A spraying drone needs a 16 L tank for pesticides, 200 a year. The datum is the centreline at the level of its top. It hangs from four screw bosses at x ±128, y ±66; two more at y 0 hold a battery strap. Each boss is 32 mm across, with a 26 mm spigot. Two battery packs, each 90 wide, 200 long and 65 high, lie side by side on top on 3 mm pads, 3 mm apart, and lift out toward +y. Legs at y ±66 lean 22 degrees outward going down, their inner faces 183 mm from the centre at 52 mm below the datum. A pump below reaches in to x 161 and up to 181 mm below the datum. It must fill from either side, outside the legs, and drain from its lowest point; the threaded necks have 44 mm spigots. A 3 g landing loads the hangers with 690 N.

For 200 closed, hollow tanks a year I choose rotational moulding in HDPE, which resists farm chemicals. It gives an even wall, 3 mm here, but no accurate threads or holes. The openings for necks and bosses are drilled afterwards, and those parts are welded in.

The body is 350 mm wide, which clears the legs by 8 mm a side at its widest, but by only about 2 mm at the shoulder above. Below, it rounds at 150 mm radius to a narrow floor, so the spray runs to the outlet and the pump has room beside it. It has about 18 L of room, but the ceilings of the filler arms lie 27 mm below the datum and shut in about 1 L of air above them, so it fills to about 17 L, which is still enough for 16 L of spray.

The packs lie in a trough 26 mm deep and 192 wide at its floor, which leaves 4.5 mm on each side of them. A ridge 16 mm high keeps them from sliding out forward. The ledges beside the trough take the bosses.

Two hollow arms reach out to filler openings 238 mm from the centre, ahead of the legs. Rounded edges and sloping end walls help the powder to flow and the tank to leave its mould.

CAD program (build123d, mm):

```python
"""Tank. z = 0 lies 400 mm below the brief's datum, so the tank's top is at z = 400; +y is the drone's nose."""

import functools
import math
from build123d import *

LEG_Y = 66
TANK_HALF, TANK_PART, TANK_BILGE, TANK_WALL, TANK_EDGE = 175, 348, 150, 3, 10
TANK_KNEE, KNEE_R, TANK_TOP, LEDGE_X = 367, 16, 400, 154
TANK_REAR, TANK_FRONT, REAR_HOLLOW, END_LEAN, END_SLOPE = -169, 192, 900, 26, 42
BAY_TOP_X, BAY_FLOOR_X, BAY_Z, BAY_REAR, BAY_EDGE = 106, 96, 374, -118, 6
NECK_X, NECK_Y, NECK_R, BULB_R, NECK_SHOULDER, NECK_BLEND = 238, 150, 28, 31, 379, 2
NECK_HOLE = 44
OUTLET_Y = 75
TANK_BOTTOM = TANK_PART - TANK_BILGE
NECK_ROOT_X, TANK_NUT_X = 136, 128
TANK_BOSS_HOLE = 26
TANK_DIMPLE_AT, TANK_DIMPLE_R, TANK_DIMPLE_H = (148, -100), 6, 1.5
PACK_SIZE = (90, 200, 65)
PACK_Y = -8
RIDGE_SIZE, RIDGE_CORNER, RIDGE_DRAFT = (150, 30, 16), 12, 15  # the packs lie between it and the trough's rear wall
DOWN = (Align.CENTER, Align.CENTER, Align.MAX)
X, Y, Z = Vector(1, 0, 0), Vector(0, 1, 0), Vector(0, 0, 1)


def stand(point, way):
    """A place at the point, with its z along the way."""
    return Location(Plane(origin=point, z_dir=way))


def outline(*points):
    """A flat figure through the points, whichever way round they run."""
    area = sum(a[0] * b[1] - b[0] * a[1] for a, b in zip(points, points[1:] + points[:1]))
    with BuildSketch() as figure:
        Polygon(*(points if area > 0 else points[::-1]), align=None)
    return figure.sketch


def corners(sketch, test):
    return [v for v in sketch.vertices() if test(v.X, v.Y)]


LEGS = [(sx, sy) for sx in (1, -1) for sy in (-1, 1)]


def end_wall(reach, wall):
    """What lies beyond an end wall, seen from the side: the wall stands `reach` from the sketch's axis at the parting."""
    low, high = TANK_BOTTOM - 30, TANK_TOP + 20
    with BuildSketch() as beyond:
        add(outline((0, low), (reach + END_LEAN * (TANK_PART - low) / TANK_BILGE, low), (reach, TANK_PART), (reach + 1, TANK_KNEE),
                    (reach + 1 + END_SLOPE * (high - TANK_KNEE) / (TANK_TOP - TANK_KNEE), high), (0, high)))
        fillet(corners(beyond, lambda x, z: z == TANK_KNEE), KNEE_R)
        fillet(corners(beyond, lambda x, z: abs(z - TANK_PART) < 0.01), 5 * KNEE_R)
        if wall:
            offset(amount=wall, kind=Kind.INTERSECTION)
            Rectangle(2 * reach, 2 * high, align=(Align.MIN, Align.MIN), mode=Mode.INTERSECT)
    return beyond.sketch


def tank_section(wall):
    flat = TANK_HALF - TANK_BILGE
    knee = (flat + math.sqrt(TANK_BILGE**2 - (TANK_KNEE - TANK_PART) ** 2), TANK_KNEE)
    with BuildSketch() as section:
        with BuildLine():
            Line((-LEDGE_X, TANK_TOP), (LEDGE_X, TANK_TOP))
            Line((-flat, TANK_BOTTOM), (flat, TANK_BOTTOM))
            for s in (1, -1):
                Line((s * LEDGE_X, TANK_TOP), (s * knee[0], knee[1]))
                ThreePointArc((s * knee[0], knee[1]), (s * TANK_HALF, TANK_PART), (s * flat, TANK_BOTTOM))
        make_face()
        fillet(corners(section, lambda x, z: z > TANK_PART), KNEE_R)
        if wall:
            offset(amount=-wall)
    return section.sketch


def creases(part):
    """The edges at which two faces meet at an angle."""
    normals = {}
    for face in part.faces():
        for edge in face.edges():
            normals.setdefault(edge, []).append(face.normal_at(edge @ 0.5))
    return [edge for edge, pair in normals.items() if pair[0].get_angle(pair[-1]) > 10]


def pack_ridge(wall):
    width, length, height = RIDGE_SIZE
    inset = wall * math.tan(math.radians(45 - RIDGE_DRAFT / 2))
    with BuildPart() as ridge:
        with BuildSketch(Plane.XY.offset(BAY_Z - wall)):
            with Locations((0, PACK_Y + (PACK_SIZE[1] + length) / 2)):
                RectangleRounded(width - 2 * inset, length - 2 * inset, RIDGE_CORNER - inset)
        extrude(amount=height, taper=RIDGE_DRAFT)
        fillet(ridge.edges().group_by(Axis.Z)[-1], BAY_EDGE - wall)
    return ridge.part


@functools.cache
def tank_body(wall):
    """The tank's outside, or with a wall, the room in it."""
    with BuildPart() as tank:
        extrude(Plane.XZ * tank_section(wall), TANK_FRONT + 20, both=True)
        middle = (0, TANK_REAR - REAR_HOLLOW, 0)  # the rear wall is hollowed in plan
        revolve(Pos(middle) * Plane.XZ.location * end_wall(REAR_HOLLOW, wall), Axis(middle, Z), 180, mode=Mode.SUBTRACT)
        extrude(Plane((0, TANK_FRONT + 100, 0), -Y, -X) * end_wall(100, wall), TANK_HALF + 5, both=True, mode=Mode.SUBTRACT)
        sides = [f for f in tank.faces() if f.bounding_box().size.Y > TANK_FRONT]
        fillet([e for f in sides for e in f.edges() if e.bounding_box().size.Y < TANK_FRONT], TANK_EDGE - wall)
        slope = math.degrees(math.atan2(BAY_TOP_X - BAY_FLOOR_X, TANK_TOP - BAY_Z))
        with BuildPart(mode=Mode.SUBTRACT) as bay:  # the battery's trough, open toward the nose
            with BuildSketch(Plane.XY.offset(BAY_Z - wall)):
                with Locations((0, BAY_REAR + 10 - 0.7 * wall)):
                    Rectangle(2 * (BAY_FLOOR_X + 0.7 * wall), 2 * TANK_FRONT, align=(Align.CENTER, Align.MIN))
            extrude(amount=40, taper=-slope)
            fillet(bay.edges().group_by(Axis.Z)[0] + bay.edges().group_by(Axis.Z)[1], 4 + wall)
            add(pack_ridge(wall), mode=Mode.SUBTRACT)
            fillet([e for e in creases(bay.part) if e.bounding_box().max.Z < BAY_Z + 1], 4 + wall)
        fillet(creases(tank.part), BAY_EDGE - wall)
        with Locations(*[stand((s * NECK_X, NECK_Y, TANK_PART), X * s) for s in (1, -1)]):
            Cylinder(NECK_R - wall, NECK_X - NECK_ROOT_X, align=DOWN)
        fillet([e for e in creases(tank.part) if abs(e.center().X) < TANK_HALF + 5], NECK_BLEND + wall)
        with Locations((NECK_X, NECK_Y, TANK_PART), (-NECK_X, NECK_Y, TANK_PART)):
            add(filler_bulb(wall))
        with Locations(*[(s * TANK_DIMPLE_AT[0], TANK_DIMPLE_AT[1], TANK_TOP - TANK_DIMPLE_H + TANK_DIMPLE_R) for s in (1, -1)]):
            Sphere(TANK_DIMPLE_R + wall, rotation=(0, 90, 0), mode=Mode.SUBTRACT)
    return tank.part


def filler_bulb(wall):
    r, top = BULB_R - wall, NECK_SHOULDER - TANK_PART - wall
    with BuildPart() as bulb:
        with BuildSketch(Plane.XZ) as side:
            with BuildLine():
                RadiusArc((r, 0), (0, -r), r)
                Polyline((r, 0), (r - 1, top), (0, top), (0, -r))
            make_face()
            fillet(corners(side, lambda x, z: x > 1 and z > top - 1), 4 - wall)
        revolve(axis=Axis.Z)
    return bulb.part.rotate(Axis.Z, 90)


TANK_NUTS = [(sx * TANK_NUT_X, sy * LEG_Y, TANK_TOP) for sx, sy in LEGS] + [(s * TANK_NUT_X, 0, TANK_TOP) for s in (1, -1)]
TANK_MOUTHS = [((NECK_X, NECK_Y, NECK_SHOULDER), Z), ((-NECK_X, NECK_Y, NECK_SHOULDER), Z), ((0, OUTLET_Y, TANK_BOTTOM), -Z)]

with BuildPart() as tank:  # rotationally moulded; 18 L of room, of which about 17 L can be filled, for 16 L of spray
    add(tank_body(0))
    add(tank_body(TANK_WALL), mode=Mode.SUBTRACT)
    with Locations(*[stand(*mouth) for mouth in TANK_MOUTHS]):
        Cylinder(NECK_HOLE / 2, 4 * TANK_WALL, mode=Mode.SUBTRACT)
    with Locations(*TANK_NUTS):
        Cylinder(TANK_BOSS_HOLE / 2, 4 * TANK_WALL, mode=Mode.SUBTRACT)

result = tank.part
```
